A drone's flight board carries a motion sensor that motor vibration upsets, at up to about 800 Hz. Four of these parts hold it by its corners.

- Each stands on a post 3.6 mm across; a 1.4 mm tapping screw with a 2.7 mm head goes through it into the post.
- The board is 1 mm thick, its underside about 1.1 mm above the post. Each corner has a round notch of 3 mm, open outward; the board's edge lies 0.2 mm outside the notch's centre.
- Room round the screw: 3.4 mm radius.
- The board weighs about 6 g, sees 53 m/s² at full thrust and runs warm.
- It must be fitted without tools.
- 20,000 a year.

Only 0.08 N reaches each corner (6 g x 53 m/s² / 4), so softness matters more than strength. Silicone stays soft when warm, and I press it in a mould that parts along the axis, with a pin for the bore.

The shape is a grommet 5 mm across and 3.2 mm high. A 3 mm neck fills the notch, with 1.1 mm of rubber above and below the board, so neither screw nor post touches it. The groove is open on the board's side and closed 0.8 mm outside the axis. The damper is pushed in from outside by thumb, and the board's edge keeps 0.6 mm from the closed end. A rounded tongue runs out to 3.2 mm on that side.

The bore is 1.5 mm for the 1.4 mm screw, which squeezes the piece by about 0.35 mm.

CAD program (build123d, mm):

```python
"""Damper."""

from build123d import *

UP = (Align.CENTER, Align.CENTER, Align.MIN)
FC_T = 1
FC_NOTCH_D = 3
DAMPER_D = 5
DAMPER_BORE = 1.5
DAMPER_LIP = 1.1
DAMPER_TIP = 3.2
DAMPER_H = 2 * DAMPER_LIP + FC_T

with BuildPart() as damper:
    with BuildSketch():
        Circle(DAMPER_D / 2)
        with Locations((DAMPER_TIP - 1, 0)):
            Circle(1)
        make_hull()
    extrude(amount=DAMPER_H)
    with BuildSketch(Plane.XY.offset(DAMPER_LIP)):
        Circle(DAMPER_D)
        Circle(FC_NOTCH_D / 2, mode=Mode.SUBTRACT)
        with Locations((0.8, 0)):
            Rectangle(DAMPER_D, 2 * DAMPER_D, align=(Align.MIN, Align.CENTER), mode=Mode.SUBTRACT)
    extrude(amount=FC_T, mode=Mode.SUBTRACT)
    Cylinder(DAMPER_BORE / 2, DAMPER_H, align=UP, mode=Mode.SUBTRACT)

result = damper.part
```
